600 a year, two per robot: spacers between a sheet-steel wire feeder box and the steel rail under it.

The rail is 107 mm wide and 6.35 thick. Each spacer lies across it, over two 6.6 mm holes at 35 and 95 mm from the rail's left edge. M6 × 30 screws come up through the rail, the spacer and the box's 1.5 mm floor, and need 12 mm of thread in the wire drive inside. The lid's latch sticks out 3 mm below the floor, between the two spacers, and mustn't touch the rail. The rail ends 20 mm behind the rear pair of holes. The two spacers share 235 N when the arm jerks, plus the screws' clamping. Paint on box and rail shouldn't get chafed through.

The screw length gives the height: 30 less 6.35 for the rail, 1.5 for the floor and 12 for the thread leaves 10 mm. That also keeps the latch 7 mm clear of the rail.

I cut the foot from 10 mm acetal plate. It is smooth enough not to chafe the paint, takes up no water to speak of, and comes off the laser finished, with no coating. The steel screws pass through both box and rail and may touch them, so don't count on it as an electrical barrier.

It runs the rail's full 107 mm, which supports the thin floor as far as the rail reaches; the box is 173 mm wide and overhangs both by 66 mm on the right. It is 26 mm wide, so it stops 7 mm short of the rail's end. The 235 N is nothing on that area; the clamping spreads too. Both holes are 7.5 mm, wide enough for the screws to find their threads when box and rail are slightly out.

The part in CadQuery (millimetres):

```python
"""Feeder foot. It stands on the rail at z = 0; the rail's left edge is at y = -55, and both holes lie on x = 0."""

import cadquery as cq

FEEDER_Y = -55
FEEDER_FOOT_H = 10
FEET_Y = (-20, 40)

result = (
    cq.Workplane("XY")
    .box(26, 52 - FEEDER_Y, FEEDER_FOOT_H, centered=(True, False, False))
    .translate((0, FEEDER_Y, 0))
    .edges("|Z")
    .fillet(2)
    .cut(
        cq.Workplane("XY")
        .pushPoints([(0, y) for y in FEET_Y])
        .circle(7.5 / 2)
        .extrude(FEEDER_FOOT_H)
    )
)
```
